- Leads filtered air from a robot vacuum's dust bin to its fan.
- Datum: the fan inlet's axis and the fan's top face; x toward the bin's middle, y rearward, z up.
- Fan inlet: 22 mm bore, sealed by a foam ring 3 mm thick.
- Bin: front wall at y −9, with two outlet windows side by side from x 42 to 119.5, z 4 to 12.5, and 2.4 mm between them. A 3 mm foam frame seals there.
- Above: the top shell's flat underside at z 22.5. Two of its bosses end at z 4, at (130, −20) and (14, 30), for 2.9 mm screws.
- Room: the wheel housing fills the space ahead of y −32 between x −33 and 10. The bin's side stands at x 35. The lidar's well, about 50 mm in radius round (113, −76.5), hangs from the top shell down to z 18.5. The shell's underside is flat out to 147 mm from (113, −69).
- Suction: 4,000 Pa.
- 50,000 a year.

Suction and space shape this duct. It is an open ABS trough with 2 mm walls, cemented under the top shell, whose flat underside serves as its roof. That saves a cover and leaves 18.5 mm of height inside.

Within its walls and without the fan's inlet, the trough covers about 2,240 mm². At 4,000 Pa the air below pushes it upward with about 9 N, so the suction tightens the joint. Two screws locate it.

The two windows match the bin's, but for half a millimetre at the top, and open about 600 mm² together, against 380 mm² at the fan. The narrowest place is the bend round the bin's corner, with about 310 mm². The floor runs level into the windows, so no ledge collects dust.

The walls stand in the mould's core, and one slide forms both windows. The plan bends round the wheel housing with rounded corners of 2.6 mm.

CAD program (CadQuery, mm):

```python
"""Air duct, in the robot's coordinates: the brief's datum lies at (-113, 69, 46.5), its axes the same way."""

from math import atan2, cos, degrees, dist, radians, sin
import cadquery as cq

WALL = 2.0
RIB_DRAFT = 0.6
COVE_R = 1.0
CLEAR_D = 3.3
DECK_Z = 71
DECK_UNDER = DECK_Z - WALL
FAN = (-113, 69)
FAN_INLET_D = 22
OUTLET_X = (-71, 6.5)
OUTLET_Z = (50.5, 58.5)
MULLION = 2.4
DUCT_Y, DUCT_Z, DUCT_SCREWS = 57.9, 48.5, [(17, 49), (-99, 99)]
DUCT_PLAN = [(11, DUCT_Y), (-83, DUCT_Y), (-103, 82), (-119, 84), (-129, 71), (-122, 55), (-92, 38), (-42, 31), (-12, 43.5), (11, 43.5)]
FLOOR_Z = DUCT_Z + WALL


def polar(r, angle, about=(0, 0)):
    return about[0] + r * cos(radians(angle)), about[1] + r * sin(radians(angle))


def heading(a, b):
    return degrees(atan2(b[1] - a[1], b[0] - a[0]))


def level(z):
    return cq.Workplane("XY", origin=(0, 0, z))


def link(a, b, r):
    """A floor tab drawn round two points."""
    return (
        level(DUCT_Z)
        .center((a[0] + b[0]) / 2, (a[1] + b[1]) / 2)
        .slot2D(dist(a, b) + 2 * r, 2 * r, heading(a, b))
        .extrude(WALL)
    )


def outline_inside(points, radius=1.6):
    """The room within a wall that runs round these corners."""
    wire = cq.Workplane("XY").polyline(points).close().offset2D(-WALL, "intersection").val()
    return cq.Sketch().face(wire).vertices().fillet(radius)


def duct_windows():
    """The way to the fan, in x and z: two slots with a mullion between them."""
    width = (OUTLET_X[1] - OUTLET_X[0] - MULLION) / 2
    return (
        cq.Workplane("XZ", origin=(0, DUCT_Y, 0))
        .center(sum(OUTLET_X) / 2, sum(OUTLET_Z) / 2)
        .rarray(width + MULLION, 1, 2, 1)
        .rect(width, OUTLET_Z[1] - OUTLET_Z[0])
        .extrude(2.3)
        .edges("|Y")
        .fillet(1)
    )


plan = cq.Sketch().polygon(DUCT_PLAN + DUCT_PLAN[:1]).vertices().fillet(2.6)

# floor, with its screw tabs
duct = level(DUCT_Z).placeSketch(plan).extrude(WALL)
for p, q in zip(DUCT_SCREWS, (polar(9, 180, DUCT_SCREWS[0]), polar(9, 60, FAN))):
    duct = duct.union(link(p, q, 4))

# walls, and the room within them
duct = duct.union(level(FLOOR_Z).placeSketch(plan).extrude(DECK_UNDER - FLOOR_Z, taper=RIB_DRAFT))
room = (
    level(DECK_UNDER)
    .placeSketch(outline_inside(DUCT_PLAN))
    .extrude(FLOOR_Z - DECK_UNDER, taper=RIB_DRAFT)
    .faces("<Z")
    .edges()
    .fillet(COVE_R)
)
duct = duct.cut(room)

# the floor runs level into the windows
sill = (
    level(DECK_UNDER)
    .center(sum(OUTLET_X) / 2, DUCT_Y - 2 * WALL)
    .rect(OUTLET_X[1] - OUTLET_X[0] + 1, 2 * WALL)
    .extrude(FLOOR_Z - DECK_UNDER, taper=RIB_DRAFT)
)
duct = duct.cut(sill)

duct = duct.cut(level(DUCT_Z).center(*FAN).circle(FAN_INLET_D / 2).extrude(WALL + COVE_R))
duct = duct.cut(level(DUCT_Z).pushPoints(DUCT_SCREWS).circle(CLEAR_D / 2).extrude(WALL))
duct = duct.cut(duct_windows())

result = duct
```
